A 6904 bearing, 37 mm outside, sits in the front bracket of a servo motor and must be held in its seat from behind, without shake, against a shaft thrust of 68 N; 20,000 motors are built a year. Its outer ring spans 32.5 to 37 mm and stands 0.15 mm proud of the casting, which has two M4 threads 47 mm apart, on a line through the axis. The inner ring and a 24 mm shaft collar turn inside, and coil ends begin 5.8 mm behind the bearing's face, so the 3.1 mm high screw heads must fit before them too.

A flat plate does this job, blanked from 1.5 mm DC01 in one stroke, then tumbled and zinc plated against rust.

- The bore is 33 mm. It presses only on the outer ring and stays well clear of everything that turns.
- The body is 43 mm across, with two ears 11 mm wide that reach the threads.
- Because the ring stands proud, the screws pull the ears down and the plate bows slightly. It works as a spring and still clamps when a bearing is at the narrow end of its width tolerance. A plate landing on the casting first would leave such a bearing loose.
- With the 3.1 mm screw heads the plate takes 4.6 mm, which leaves 1.2 mm to the coil ends.
- The holes are 4.5 mm, so the plate need not locate anything.
- Fillets of 2 mm where ears meet body spare both the die and the bent corners.

The model, in CadQuery:

```python
"""Bearing retainer."""

import math
import cadquery as cq

RETAINER_SPAN = 47
RETAINER_T = 1.5
RETAINER_BORE = 33
RETAINER_D = 43
RETAINER_EAR = 11
RETAINER_HOLE = 4.5
RETAINER_SPOTS = [(RETAINER_SPAN / 2, 0), (-RETAINER_SPAN / 2, 0)]

ears = cq.Workplane("XY").slot2D(RETAINER_SPAN + RETAINER_EAR, RETAINER_EAR).extrude(RETAINER_T)

retainer = (
    cq.Workplane("XY")
    .circle(RETAINER_D / 2)
    .extrude(RETAINER_T)
    .union(ears)
    .edges("|Z")
    .filter(lambda e: abs(math.hypot(e.Center().x, e.Center().y) - RETAINER_D / 2) < 0.01)
    .fillet(2)
    .faces(">Z")
    .workplane(origin=(0, 0, 0))
    .hole(RETAINER_BORE)
    .pushPoints(RETAINER_SPOTS)
    .hole(RETAINER_HOLE)
)

result = retainer
```
